A small air chamber in a glove's wrist housing is moulded open at the top. It has to be closed for good, airtight.

- The chamber is rigid PVC, 9 x 54 mm outside with 2 mm corners and walls 1.4 mm thick. Its opening is 6.2 x 51.2 mm at the rim, with 0.8 mm corners, and narrows downward by 0.6 degrees a side.
- Air holes up to 2.4 mm across enter through the long walls, centred 4.3 mm below the rim. They must stay open.
- Ribs of the housing begin 1.7 mm above the rim.
- Pressure swings between -50 and 80 kPa with every stroke, many thousand times, and may reach 100 kPa in a fault.
- It is fitted by hand, and must find its own place.

The yearly need is 30,000 pieces.

At 100 kPa the air lifts the lid with 0.1 x 6.2 x 51.2 = 32 N. A butt joint on the rim would be peeled open by the strokes, so the lid gets a spigot that laps the chamber's inside and loads the joint in shear. The lap is about 114 x 2.8 mm, or 320 mm2, and sees 0.1 MPa.

The lap is 2.8 mm deep because the largest air hole begins 3.1 mm below the rim. The spigot measures 6.1 x 51.1 mm and has the chamber's own 0.6 degree taper. That leaves an even 0.05 mm for solvent cement and centres the lid as it goes in.

Rigid PVC, the same as the chamber, lets the solvent fuse the two. The plate is 1.4 mm thick, under the housing's ribs. The spigot is hollowed to a 1.1 mm wall, so there is no thick section to sink, and the part moulds in a straight pull, gated at one end.

The model, in build123d:

```python
"""Distributor lid. Its spigot has the chamber's taper, and is solvent-cemented into it."""

from build123d import *

RIB_DRAFT = 0.6
CHAMBER_L = 9
CHAMBER_W = 54
CHAMBER_WALL = 1.4
LID_LAP = 2.8
LID_PLAY = 0.05
LID_WALL = 1.1


def hanging(x, y, z):
    return Pos(x, y, z) * Rot(180, 0, 0)


def rib(length, width, height, corner=0):
    """A drafted rib on z = 0."""
    with BuildPart() as solid:
        with BuildSketch():
            RectangleRounded(length, width, corner) if corner else Rectangle(length, width)
        extrude(amount=height, taper=RIB_DRAFT)
    return solid.part


length, width = (size - 2 * (CHAMBER_WALL + LID_PLAY) for size in (CHAMBER_L, CHAMBER_W))
with BuildPart() as lid:
    with BuildSketch():
        RectangleRounded(CHAMBER_L, CHAMBER_W, 2)
    extrude(amount=CHAMBER_WALL)
    with Locations(hanging(0, 0, 0)):
        add(rib(length, width, LID_LAP, 0.8 - LID_PLAY))
    with Locations((0, 0, -LID_LAP)):
        add(rib(length - 2 * LID_WALL, width - 2 * LID_WALL, LID_LAP, 0.5), mode=Mode.SUBTRACT)

result = lid.part
```
